A bearing housing on a camera stabiliser is open at its outer end, and a sensor lead comes out there. Close the opening and guide the lead.

- Opening: 37.4 mm across at the end face, narrowing slightly inward; the end face is 40.8 mm outside. At least 6 mm of depth is free behind it.
- Lead: 2.6 mm, on the axis. Beyond the opening it hangs in a free loop that moves each time the camera tilts, so it must not chafe.
- The lead already has its plug on, which passes a hole of 8 mm.
- Removable by hand for service; it keeps out dust and splashes, but need not be watertight.
- One per product, 5,000 a year.

The lead moves constantly, so whatever touches it should be soft. That makes the whole part a rubber plug that is its own grommet, in EPDM for outdoor use.

The hole for the lead is 2.6 mm, but its plug needs 8 mm. Two crossed slits, 8 mm long, let the middle open as four flaps, which spring back round the lead. Slits moulded 0.8 mm wide would stand open beside the lead and let in dust and splashes. So the mould leaves them out, and a blade cuts them 8 mm long after moulding, so that their sides touch. Even then the plug is not watertight.

A skirt 5 mm deep and 37.7 mm across is squeezed 0.3 mm in the opening and holds the plug without screws. Its end is tapered so that it starts easily. The 2.4 mm thick disc lies on the housing's end face and ends flush with its edge, with a sloped rim. The mould parts under this disc.

The part in build123d (millimetres):

```python
"""Idler cap. A rubber plug, and the grommet of the lead to the camera's sensor; a cross of slits lets that lead's plug through. The housing's end face lies at z = 36, and the outside is toward +z."""

from build123d import *

GRIP = 0.3  # squeeze of the skirt in the housing's opening, on the diameter
IDLER_D = 42
IDLER_L = 36
CABLE_WAY = 8
BLADE_CUT = 0.02  # only shows where a blade slits the disc after moulding; the mould leaves the slits out, and their sides touch


def spun(profile, at=Location()):
    """The solid that an outline of (radius, z) sweeps about z."""
    return Solid.revolve(Face(Wire.make_polygon([(r, 0, z) for r, z in profile])), 360, Axis.Z).moved(at)


def outline(points, radius=0):
    points = list(points)
    anticlockwise = sum(a[0] * b[1] - a[1] * b[0] for a, b in zip(points, points[1:] + points[:1])) > 0
    face = Face(Wire.make_polygon([(x, y, 0) for x, y in (points if anticlockwise else points[::-1])]))
    return face.fillet_2d(radius, face.vertices()) if radius else face


def oblong(x0, x1, y0, y1, radius=0):
    return outline([(x0, y0), (x1, y0), (x1, y1), (x0, y1)], radius)


def block(x0, x1, y0, y1, z0, z1, radius=0, at=Location()):
    return Solid.extrude(oblong(x0, x1, y0, y1, radius).moved(Pos(0, 0, z0)), (0, 0, z1 - z0)).moved(at)


def cut(*solids):
    if solids:
        add(list(solids), mode=Mode.SUBTRACT)


r, seat = IDLER_D / 2, IDLER_D / 2 - 2.3 + GRIP / 2
with BuildPart() as cap:
    add(spun([(1.3, IDLER_L + 2.4), (r - 2, IDLER_L + 2.4), (r - 0.7, IDLER_L + 1.2), (r - 0.6, IDLER_L), (seat, IDLER_L), (seat - 0.1, IDLER_L - 4), (seat - 0.8, IDLER_L - 5),
              (seat - 2.4, IDLER_L - 5), (seat - 2.6, IDLER_L), (1.3, IDLER_L)]))
    cut(*(block(-CABLE_WAY / 2, CABLE_WAY / 2, -BLADE_CUT / 2, BLADE_CUT / 2, IDLER_L - 1, IDLER_L + 3, at=Rot(0, 0, a)) for a in (0, 90)))

result = cap.part
```
